- Side member of a glazed booth's front window; the same piece should serve left and right.
- Datum: the booth post's face, the ledge below, and the window's inner face.
- The post has a groove 7.2 wide and 13 deep, its middle 9.5 from the inner face.
- The window's header crosses at 885 above the ledge.
- The glass, 4 thick, has its edge 29.5 from the post. Its soft channel needs a seat 6 deep, open inward, from 27 to 37. The sill laps into the same seat, 6 thick.
- A retaining strip, 36 wide and 6 thick, lies on the inner face. Its 3 x 20 screws are 19 from the post, 135 and 405 above and below mid-height.
- 200 N on the glass pulls up to 120 N on one screw.
- Two a year.

I want as much window as I can get, so the stile is only as wide as the glass's seat and the retaining strip ask: 37, of which the strip covers 36.

It is sawn from 19 mm planed oak, 885 long. A tongue, 7 thick and 12 long, is routed on one edge for the post's groove, with 0.2 across and 1 at the bottom for glue. On the other edge a rebate 10 wide and 6 deep runs the full length. It seats the glass and takes the sill's lap, so one cut serves both.

Four pilots of 2.1 lie 270 apart and 19 from the shoulder. They are 15 deep for 14 of screw, and 3.4 of wood hides their points from the front. The spacing is even about the middle, so the stile turns end for end to fit the other side.

CAD program (FreeCAD, mm):

```python
"""Front window stile. It lies along x, with its mid-height on x = 0, the post's face on y = 0 and the window's inner face on z = 0."""

import FreeCAD as App
import Part
from FreeCAD import Vector

BOARD = 19  # planed oak
TONGUE_T, TONGUE_L = 7, 12
LEDGE_Z = 955
WINDOW_TOP = 1840
FRONT_STILE_W = 37
GLAZING = (10, 6)  # the rebate for glass inside each window: width, depth
BEAD_W = 36
BEAD_PILOT = 15
UPRIGHT_BEAD_SCREWS = [270 * (k - 1.5) for k in range(4)]
UP = Vector(0, 0, 1)


def drilled(start, way, d, depth):
    """A blind hole with the drill's point."""
    end = start + way * depth
    return Part.makeCylinder(d / 2, depth, start, way).fuse(Part.makeCone(d / 2, 0, 0.3 * d, end, way))


SHOULDER = (BOARD - TONGUE_T) / 2


def pilots(points, way, d, depth):
    return [drilled(p, way, round(0.7 * d, 1), depth) for p in points]


def tongued_stile(length, wide):
    """The tongue lies at -y."""
    stile = Part.makeBox(length, wide, BOARD, Vector(-length / 2, 0, 0))
    tongue = Part.makeBox(length, TONGUE_L, TONGUE_T, Vector(-length / 2, -TONGUE_L, SHOULDER))
    return stile.fuse(tongue).removeSplitter()


wide = FRONT_STILE_W

length = WINDOW_TOP - LEDGE_Z
blank = tongued_stile(length, wide)
rebate = Part.makeBox(length, GLAZING[0], GLAZING[1], Vector(-length / 2, wide - GLAZING[0], 0))
stile = blank.cut(rebate)
for pilot in pilots([Vector(x, wide - BEAD_W / 2, 0) for x in UPRIGHT_BEAD_SCREWS], UP, 3, BEAD_PILOT):
    stile = stile.cut(pilot)

result = stile.removeSplitter()
Part.show(result)
```
